Two of these wipe fat and bone dust off the sides of a band saw's blade inside its housing, so 2,000 are needed a year. The blade, 0.5 mm thick and 16 mm wide, runs at 9 m/s parallel to the housing's back wall, its back edge 17.5 mm from the wall and its gullets 31 mm from it, with set teeth beyond; two M4 threads in the wall lie 9 mm to each side of the blade's middle plane. The blade is taken out daily towards the open front, away from the wall, and its plane may sit a few tenths of a millimetre off the threads' middle; hot water and detergent are used for cleaning.

The piece may touch a fast blade and must not wear it, so it is white acetal: slippery, unharmed by washing, and soft against steel. It is sawn from 30 x 12 mm bar, 28 mm long, then slit and drilled.

The 0.8 mm slit leaves 0.15 mm on each side of the blade, close enough to strip off what sticks. It is open at the front, so the blade slides out without the scraper being touched. Its root lies 15.5 mm from the wall, 2 mm behind the blade's back, and the block ends at 28 mm, 3 mm short of the gullets, so the set teeth never cut it.

The two holes run the full length and are 5.5 mm wide for M4 screws. That gives 0.75 mm of shift each way to centre the slit on the blade.

The model, in FreeCAD:

```python
"""Scraper."""

import FreeCAD as App
import Part
from FreeCAD import Vector

BACK = 79
BACK_WALL = 6
FLOOR = BACK - BACK_WALL
BLADE_BACK = 55.5
SCRAPER = (30, 12, 28)
SCRAPER_PITCH = 18
SCRAPER_SLIT = 0.8
SCRAPER_HOLE = 5.5
SCRAPER_ROOT = FLOOR - BLADE_BACK - 2

# wide holes let its slit be set to the blade
length, width, height = SCRAPER
scraper = Part.makeBox(length, width, height, Vector(-length / 2, -width / 2, 0))
slit = Part.makeBox(
    SCRAPER_SLIT, 20, height - SCRAPER_ROOT + 1, Vector(-SCRAPER_SLIT / 2, -10, SCRAPER_ROOT)
)
holes = [
    Part.makeCylinder(SCRAPER_HOLE / 2, height + 2, Vector(x, 0, -1))
    for x in (-SCRAPER_PITCH / 2, SCRAPER_PITCH / 2)
]
scraper = scraper.cut([slit] + holes)

result = scraper
Part.show(result)
```
